We need the outer skin, sides and back, of a drinks cabinet 762 mm wide and 538 deep. Datum: front middle at counter level.

It fits round a base with a rim at z = 102 to 132. The base's screws are at z = 115: y = 55, 272 and 489 on the sides, x = ±200 at the rear. An ice bin's rim rests on top at z = 1,063, screwed at x = ±365 (y = 40, 269, 498) and x = ±150 (y = 522). The bin's foam, 708 wide, comes forward through the open front above z = 950.

At the front, panels fasten with M5 at x = ±369, z = 222, 430, 464 and 529, and a cover with M4 at z = 565 and locating pins at z = 1,035. In front of the skin, behind the cover and panels, hang an electrical box (x = ±349, z = 775 and 865) and a pipe (x = ±370, z = 256), both screwed on from the front. An M4 earth stud points forward at x = -346, z = 690. Inside, a shelf 128 mm long and 50 high is spot-welded to each side, its middle at y = 214, z = 515 and leaning back 30°; the two bear the bin's motor and the middle of its floor. Tray arms pass forward at x = ±374 to 378, below z = 131. A 19 mm lock with 16 mm flats sits in the right side at y = 40, z = 472. It gets wet and is wiped daily. Keep it light. 2,000 a year.

One stainless 304 sheet, 1 mm thick, wraps both sides and the back, so there are no seams to weld or clean. It is laser cut and bent on the brake. At roughly 1.86 m² it weighs about 15 kg.

The flanges make such thin sheet stiff. Those at the front are 45 mm wide, which gives the panels, cover, box and pipe a face to fasten to. Above z = 950 they narrow to 24 mm and leave 714 mm for the 708 mm foam. Below z = 212 they are cut away, so the tray arms pass. Flanges 24 mm wide along the top of the sides and back carry the bin's rim.

Sheet of 1 mm holds few turns of a machine thread, so the M5 and M4 points are holes for clinch nuts. The locating pins and the earth stud are pressed into 4 mm holes. The middle and rear side screws have slots open at the bottom, so the skin drops over them. The lock's hole has two flats, which stop it from turning with the key.

The part in FreeCAD (millimetres):

```python
"""Wrapper."""

import math

import FreeCAD as App
import Part
from FreeCAD import Vector

SIDES = (-1, 1)


def mirrored(*points):
    return [(side * x, *rest) for x, *rest in points for side in SIDES]


SKIN = 1
CLEAR, PILOT = 4.5, 3.2  # M4 and no. 8 tapping screws
M4_CLINCH = 5.4
M5_CLINCH = 6.4
HALF, DEPTH, TOP = 381, 538, 1063
LEG = 102
SCREW_LINE = LEG + 13
FLANGE, FRONT_FLANGE, FLANGE_X = 24, 45, 369  # the wrapper's flanges, and the screws in the front ones
SIDE_SCREWS = [(y, SCREW_LINE) for y in (55, 272, 489)]
BACK_SCREWS = mirrored((200, SCREW_LINE))
KEY_SWITCH, KEY_THREAD, KEY_FLATS = (HALF, 40, 472), 19, 16  # the double-D hole of a cam lock
PANEL_LOW = 455
PANEL_TOP = 538
PANEL_SCREWS = mirrored((FLANGE_X, PANEL_LOW + 9), (FLANGE_X, PANEL_TOP - 9))
SPLASH_SCREWS = mirrored((FLANGE_X, 222), (FLANGE_X, 430))
COVER_SCREWS = mirrored((FLANGE_X, 565))
COVER_PINS = mirrored((FLANGE_X, 1035))  # the cover hangs on these while it is screwed on
WRAPPER_EARTH = [(-346, 690)]
RIM_SCREWS = mirrored((365, 40), (365, DEPTH / 2), (365, DEPTH - 40), (150, DEPTH - 16))
BRACKET_Z = 256
BRACKET_SCREWS = mirrored((FLANGE_X + 1, BRACKET_Z))
BOX_Z = 820
HANGER_SCREWS = mirrored(*[(349, BOX_Z + z) for z in (-45, 45)])


def block(x0, x1, y0, y1, z0, z1):
    """A box between these limits."""
    return Part.makeBox(x1 - x0, y1 - y0, z1 - z0, Vector(x0, y0, z0))


def round_uprights(box, radius):
    return box.makeFillet(radius, [e for e in box.Edges if e.BoundBox.ZLength > 1])


def lip(edge, y0, y1):
    """A top flange, bent inwards from the skin whose outside is at the edge."""
    bend = edge - 2 * SKIN, TOP - 2 * SKIN
    diagonal = math.sqrt(0.5)

    def at(x, z):
        return Vector(x, y0, z)

    def arc(start, radius, end):
        middle = at(bend[0] + radius * diagonal, bend[1] + radius * diagonal)
        return Part.Arc(start, middle, end).toShape()

    outer_start, outer_end = at(edge, TOP - 2 * SKIN), at(edge - 2 * SKIN, TOP)
    inner_start, inner_end = at(edge - 2 * SKIN, TOP - SKIN), at(edge - SKIN, TOP - 2 * SKIN)
    outside, inside = at(edge, TOP - 20), at(edge - SKIN, TOP - 20)
    tip, under_tip = at(edge - FLANGE, TOP), at(edge - FLANGE, TOP - SKIN)
    profile = Part.Wire([
        Part.makeLine(outside, outer_start),
        arc(outer_start, 2 * SKIN, outer_end),
        Part.makeLine(outer_end, tip),
        Part.makeLine(tip, under_tip),
        Part.makeLine(under_tip, inner_start),
        arc(inner_start, SKIN, inner_end),
        Part.makeLine(inner_end, inside),
        Part.makeLine(inside, outside),
    ])
    return Part.Face(profile).extrude(Vector(0, y1 - y0, 0))


def front_holes(points, d):
    return [Part.makeCylinder(d / 2, 2 * SKIN, Vector(x, 0, z), Vector(0, 1, 0)) for x, z in points]


inner, low, flange_low = HALF - FRONT_FLANGE, LEG + 4, 212
wrapper = round_uprights(block(-HALF, HALF, 0, DEPTH, low, TOP - 4), 2 * SKIN)
wrapper = wrapper.cut(
    round_uprights(block(SKIN - HALF, HALF - SKIN, SKIN, DEPTH - SKIN, low, TOP - 4), SKIN)
)
wrapper = wrapper.cut(block(-inner, inner, 0, 3, low, TOP))
wrapper = wrapper.cut(block(-HALF, HALF, 0, 3, low, flange_low))
wrapper = wrapper.cut(block(FLANGE - HALF, HALF - FLANGE, 0, 3, 950, TOP))  # room for the hopper

side_lip = lip(HALF, 5, DEPTH - 5)
other_lip = side_lip.mirror(Vector(0, 0, 0), Vector(1, 0, 0))
back_half = HALF - FLANGE - 5
back_lip = lip(DEPTH, -back_half, back_half).rotated(Vector(0, 0, 0), Vector(0, 0, 1), 90)
wrapper = wrapper.fuse(side_lip).fuse(other_lip).fuse(back_lip).removeSplitter()

for y, z in SIDE_SCREWS:
    wrapper = wrapper.cut(
        Part.makeCylinder(CLEAR / 2, 2 * (HALF + 1), Vector(HALF + 1, y, z), Vector(-1, 0, 0))
    )
for x, z in BACK_SCREWS:
    wrapper = wrapper.cut(
        Part.makeCylinder(CLEAR / 2, 2 * SKIN, Vector(x, DEPTH, z), Vector(0, -1, 0))
    )
for y, _ in SIDE_SCREWS[1:]:  # open slots, which drop over their screws
    wrapper = wrapper.cut(block(-HALF, HALF, y - CLEAR / 2, y + CLEAR / 2, low, SCREW_LINE))

play = 0.4
key_radius, key_half = (KEY_THREAD + play) / 2, (KEY_FLATS + play) / 2
key_rise = math.sqrt(key_radius**2 - key_half**2)
key_centre = Vector(*KEY_SWITCH)
top_right = key_centre + Vector(0, key_half, key_rise)
top_left = key_centre + Vector(0, -key_half, key_rise)
low_left = key_centre + Vector(0, -key_half, -key_rise)
low_right = key_centre + Vector(0, key_half, -key_rise)
double_d = Part.Face(Part.Wire([
    Part.Arc(top_right, key_centre + Vector(0, 0, key_radius), top_left).toShape(),
    Part.makeLine(top_left, low_left),
    Part.Arc(low_left, key_centre - Vector(0, 0, key_radius), low_right).toShape(),
    Part.makeLine(low_right, top_right),
])).extrude(Vector(-2 * SKIN, 0, 0))
wrapper = wrapper.cut(double_d)

wrapper = wrapper.cut(
    [Part.makeCylinder(PILOT / 2, 2 * SKIN, Vector(x, y, TOP - 2 * SKIN)) for x, y in RIM_SCREWS]
)
wrapper = wrapper.cut(front_holes(HANGER_SCREWS + BRACKET_SCREWS, PILOT))
wrapper = wrapper.cut(front_holes(PANEL_SCREWS + SPLASH_SCREWS, M5_CLINCH))
wrapper = wrapper.cut(front_holes(COVER_SCREWS, M4_CLINCH))
wrapper = wrapper.cut(front_holes(WRAPPER_EARTH + COVER_PINS, 4))

result = wrapper.removeSplitter()
Part.show(result)
```
